- The lower end of a long pump shaft needs a guide where it enters the pump's casing, under the liquid of a laboratory bath.
- Shaft: stainless steel, 5.98 mm, upright, 3,300 rpm. Its thrust is taken elsewhere.
- Seat: a plain 8.0 mm hole, 7 mm long, in a moulded casing. The boss round its upper end is 12 mm across.
- Datum: the seat's lower end, level with the chamber's roof. The impeller turns 2 mm below it.
- Side load: at most the pump's full 0.4 bar on the impeller's 52 × 10 mm, or 21 N.
- The part also centres the casing on the shaft while its screws are tightened.
- Some leakage upward is allowed, as it stays in the tank.
- Water, glycol mix or silicone oil, −10 to 150 °C; no grease.
- One per pump, 2,000 pumps a year.

The guide runs in whatever liquid the bath holds, up to 150 °C and without grease. PEEK stands that and runs on stainless steel with only the liquid as lubricant. It is turned from bar, since the bore must be accurate.

- **Bore:** 6.1 mm, 0.12 mm over the shaft. Pressing the bush in closes it by about 0.04 mm, so some 0.08 mm remains. Liquid creeping through wets and cools the surfaces, and the gap is small enough to centre the casing.
- **Length:** 8.5 mm in all. The load is at most 21 / (6 × 8.5) = 0.41 MPa, at a sliding speed of 1.03 m/s. Wear in hot oil is to be tested.
- **Outside:** 8.04 mm in the 8.0 mm seat holds by its press fit. PEEK softens above some 143 °C, so the fit slackens in oil of 150 °C; whether it still holds afterwards is to be tested. The lower 0.8 mm is tapered to start it straight.
- **Flange:** 11 mm across and 1.5 mm thick, it stops on the boss. The bush then ends level with the chamber's roof and cannot reach the impeller.

The part in OpenSCAD (millimetres):

```openscad
// Guide bush. z = 0 is the flange's underside, 7 mm above the seat's lower end.

$fn = 96;

// the shaft's lower bearing, wetted by the bath
guide_d = 8;
guide_l = 7;
guide_bore = 6.1;

guide_bush = [
    [guide_d / 2 - 0.3, -guide_l],
    [guide_d / 2 + 0.02, 0.8 - guide_l],
    [guide_d / 2 + 0.02, 0],
    [5.5, 0],
    [5.5, 1.5]
];

module bush(outline, bore) {
    rotate_extrude()
        polygon(concat(
            [[bore / 2, outline[0][1]]],
            outline,
            [[bore / 2, outline[len(outline) - 1][1]]]
        ));
}

bush(guide_bush, guide_bore);
```
